Needed 40,000 times a year, this is the inboard half of a greased gear housing in an indoor robot's drive. From the output axis on the joint face (x away from the motor, z into this half), it seats a 130-size motor lying on y = z = 0, 20 mm round with flats 15 apart, its front at x = -25.7 with a 6 mm nose boss; a 5.6 mm shaft journal loaded with 28 N; a 2.5 mm gear pin at x = -11.8 that ends at z = 7.5; and on that pin an 18 mm crown gear, its hub ending at z = 4.85 and its back at z = 4.05, which the motor's pinion pushes inward at x = -20.15. Two M3 bolts at x = -20.3, y = ±8.75 clamp it against a plate at z = 8.7, two 2 mm screws at x = -22.8, y = ±5.6 reach 5.7 mm in from the other half, and a 1.2 mm strap with 4.4 mm wide windows holds the motor from x = -30.3.

Seats for motor, pin, shaft and screws in one thin shell call for injection moulding. ABS is tough enough for thread-forming screws, and the journal sees only 28 / (5.6 x 1.2) = 4.2 MPa.

Walls are 1.2 mm, or about 1 mm round the motor, with 0.6° draft. The motor's can has 0.1 mm play a side, but its nose sits in a 6.0 mm hole without play, because that sets the first mesh. The pin is pressed 2.6 mm deep into a boss, in a hole of 2.46. A 1.6 mm post stops 0.05 mm short of the crown's back under the mesh, so the crown cannot tilt away from the pinion.

Four pegs line up the halves, and the screws cut into 1.5 mm pilots. The strap's hook has a 0.7 mm barb, whose underside the core forms through a window in the neck. Blind holes under the back pegs thin the corner blocks. A small lug with a 2.8 mm hole stands on the nose.

The part in CadQuery (millimetres):

```python
"""Case base."""

from math import radians, tan
import cadquery as cq

DRAFT, LEAD_IN = 0.6, 0.3
SIDES = (-1, 1)  # the signs of y for features that come in pairs
CASE_H, CASE_WALL, CASE_CORNER, CASE_EDGE = 22.5, 1.2, 4.5, 0.5
NOSE_X, BACK_X, NECK_X = 11, -25.7, -37.2
BASE_DEPTH, COVER_DEPTH = 8.7, 10.1
NECK_R = 11.1
MOUNT_X, MOUNT_PITCH, MOUNT_HOLE, MOUNT_BOSS = -20.3, 17.5, 3.2, 5.3
CASE_SCREW_X = -22.8
CASE_SCREW_Y = 5.6
SCREW_BOSS = 5
SCREW_PILOT = 1.5
PEG_D, PEG_L, PEG_POST = 1.6, 2, 3.8
NOSE_PEG, BACK_PEG = (8.2, 8.4), (-23.6, 9)
CORE_OUT_D, CORE_OUT_DEPTH = 1.6, 6
LUG_L, LUG_W, LUG_T, LUG_HOLE = 5, 5, 2.6, 2.8
HOOK_X, HOOK_L, HOOK_W, HOOK_H, HOOK_BARB = -30.3, 2.3, 3.8, 2.3, 0.7
JOURNAL_HOLE = 5.8
MIDDLE_X = -11.8  # the centres of a shifted pinion and a plain wheel
END_PLAY = 0.15
HUB_L = 0.8
CROWN_R = (7.8, 8.9)
CROWN_ROOT_Z = -2.75
CROWN_WEB = 1.3
CROWN_SEAT = 0.05  # the mesh presses the crown on its seat, so most of its end play lies toward the joint face
BACKING_D = 1.6
PIN_D = 2.5
PIN_BOSS = 5
TIGHT = 0.04
CROWN_FOOT_Z = CROWN_ROOT_Z - CROWN_WEB - HUB_L
CAN_D = 20
CAN_FLATS = 15
MOTOR_NOSE_D, MOTOR_NOSE_L, MOTOR_PLAY = 6, 1.6, 0.1
STRAP_T = 1.2
RUN_PLAY = 0.2
MOUNT_HOLES = [(MOUNT_X, s * MOUNT_PITCH / 2) for s in SIDES]
CASE_SCREWS = [(CASE_SCREW_X, s * CASE_SCREW_Y) for s in SIDES]
NOSE_PEGS, BACK_PEGS = ([(x, s * y) for s in SIDES] for x, y in (NOSE_PEG, BACK_PEG))


def flatted(diameter, flats):
    """A circle with two flats, which face along y."""
    return cq.Sketch().circle(diameter / 2).rect(diameter + 1, flats, mode="i")


def drafted_pins(places, diameter, z_tip, z_root):
    """Drafted core pins or bosses, of that diameter at their tips."""
    length = abs(z_root - z_tip)
    pin = cq.Solid.makeCone(
        diameter / 2,
        diameter / 2 + length * tan(radians(DRAFT)),
        length,
        pnt=cq.Vector(0, 0, z_tip),
        dir=cq.Vector(0, 0, z_root - z_tip),
    )
    return cq.Workplane("XY").pushPoints(places).eachpoint(lambda loc: pin.moved(loc))


def case_plan(inset=0):
    plan = (
        cq.Sketch()
        .rect(NOSE_X - BACK_X - 2 * inset, CASE_H - 2 * inset)
        .vertices(">X")
        .fillet(CASE_CORNER - inset)
        .reset()
    )
    return cq.Workplane("XY", origin=((NOSE_X + BACK_X) / 2, 0, 0)).placeSketch(plan)


def along_neck(section, x_from, x_to):
    """A prism on the motor's axis."""
    return cq.Workplane("YZ", origin=(x_from, 0, 0)).placeSketch(section).extrude(x_to - x_from)


def neck_block(x_from, x_to):
    """A length of the neck, with draft on both ends."""
    return (
        cq.Workplane("XY", origin=((x_from + x_to) / 2, 0, 0))
        .rect(x_to - x_from, 2 * CASE_H)
        .extrude(COVER_DEPTH, taper=DRAFT)
    )


def hook_window():
    """The opening through which the core forms the underside of the strap hook's barb."""
    return cq.Workplane("XY", origin=(HOOK_X + HOOK_BARB, 0, CAN_FLATS / 2 - 1)).box(
        2 * HOOK_BARB,
        HOOK_W,
        BASE_DEPTH + STRAP_T + END_PLAY - CAN_FLATS / 2 + 1,
        centered=(True, True, False),
    )


def case_bosses(height):
    """Bosses for the mounting bolts, case screws and pegs, and the blocks that tie them into the back corners."""
    bosses = (
        cq.Workplane("XY")
        .pushPoints([((MOUNT_X + BACK_X) / 2, s * (CASE_SCREW_Y + CASE_H / 2) / 2) for s in SIDES])
        .box(MOUNT_X - BACK_X, CASE_H / 2 - CASE_SCREW_Y, height, centered=(True, True, False))
    )
    for places, diameter in ((MOUNT_HOLES, MOUNT_BOSS), (CASE_SCREWS, SCREW_BOSS), (NOSE_PEGS, PEG_POST)):
        bosses = bosses.union(drafted_pins(places, diameter, 0, height))
    return bosses.intersect(case_plan(CASE_WALL / 2).extrude(height))


def case_half(depth):
    """What both halves share: box, neck, motor seat, strap hook, bosses and through holes."""
    floor = depth - CASE_WALL
    half = case_plan().extrude(depth, taper=DRAFT).faces(">Z").edges("not <X").fillet(CASE_EDGE)
    neck = along_neck(flatted(2 * NECK_R, 2 * BASE_DEPTH), NECK_X, BACK_X + CASE_WALL)
    half = half.union(neck.intersect(neck_block(NECK_X, BACK_X + CASE_WALL)))
    cavity = case_plan(CASE_WALL).extrude(floor, taper=DRAFT).faces(">Z").edges().fillet(CASE_WALL / 3)
    half = half.cut(cavity).union(case_bosses(depth - CASE_WALL / 2))

    # Seat of the 130 motor: its can in the neck, its nose held without play in the back wall
    seat = along_neck(flatted(CAN_D + RUN_PLAY, CAN_FLATS + RUN_PLAY), NECK_X - 1, BACK_X + 1)
    half = half.cut(seat.intersect(neck_block(NECK_X - 1, BACK_X + MOTOR_PLAY)))
    half = half.cut(
        cq.Workplane("YZ", origin=(BACK_X - 1, 0, 0))
        .circle(MOTOR_NOSE_D / 2)
        .extrude(1 + MOTOR_NOSE_L + END_PLAY)
    )

    # Strap hook, ramped on the side from which the strap comes
    top, under = BASE_DEPTH + HOOK_H, BASE_DEPTH + STRAP_T + END_PLAY
    hook = (
        cq.Workplane("XZ")
        .polyline([
            (HOOK_X - HOOK_L - HOOK_BARB, BASE_DEPTH),
            (HOOK_X, BASE_DEPTH),
            (HOOK_X, under),
            (HOOK_X + HOOK_BARB, under),
            (HOOK_X + HOOK_BARB, top),
            (HOOK_X - HOOK_L + HOOK_BARB, top),
        ])
        .close()
        .extrude(HOOK_W / 2, both=True)
    )
    half = half.union(hook).cut(hook_window())

    half = half.cut(drafted_pins(MOUNT_HOLES, MOUNT_HOLE, depth, 0))
    return (
        half.cut(cq.Workplane("XY").circle(JOURNAL_HOLE / 2).extrude(depth))
        .edges(cq.selectors.NearestToPointSelector((0, 0, floor)))
        .chamfer(LEAD_IN / 2)
    )


def base_core_outs():
    """Blind holes from outside, under the back pegs."""
    return drafted_pins(BACK_PEGS, CORE_OUT_D, BASE_DEPTH - CORE_OUT_DEPTH, BASE_DEPTH + 1)


floor = BASE_DEPTH - CASE_WALL
base = case_half(BASE_DEPTH)

# Nose lug
lug = (
    cq.Workplane("XY", origin=(NOSE_X + (LUG_L - CASE_WALL / 2) / 2, 0, 0))
    .box(LUG_L + CASE_WALL / 2, LUG_W, LUG_T, centered=(True, True, False))
    .edges("|Z and >X")
    .fillet(CASE_EDGE)
)
lug_hole = cq.Workplane("XY", origin=(NOSE_X + LUG_L / 2, 0, 0)).circle(LUG_HOLE / 2).extrude(LUG_T)
base = base.union(lug).cut(lug_hole)

# Seat of the middle pin
pin_seat = (
    cq.Workplane("XY", origin=(MIDDLE_X, 0, floor))
    .circle(PIN_BOSS / 2)
    .circle((PIN_D - TIGHT) / 2)
    .extrude(-(floor + CROWN_FOOT_Z - CROWN_SEAT))
    .faces("<Z")
    .edges(cq.selectors.RadiusNthSelector(0))
    .chamfer(LEAD_IN)
)
base = base.union(pin_seat)

# Post that backs the crown under the motor's pinion, so that it cannot tilt out of mesh
base = base.union(
    drafted_pins([(MIDDLE_X - sum(CROWN_R) / 2, 0)], BACKING_D, CROWN_WEB + CROWN_SEAT - CROWN_ROOT_Z, floor)
)

pegs = cq.Workplane("XY").pushPoints(NOSE_PEGS + BACK_PEGS).circle(PEG_D / 2).extrude(-PEG_L)
base = base.union(pegs).faces("<Z").edges().chamfer(LEAD_IN)

base = base.cut(drafted_pins(CASE_SCREWS, SCREW_PILOT, floor, 0)).cut(base_core_outs())

result = base
```
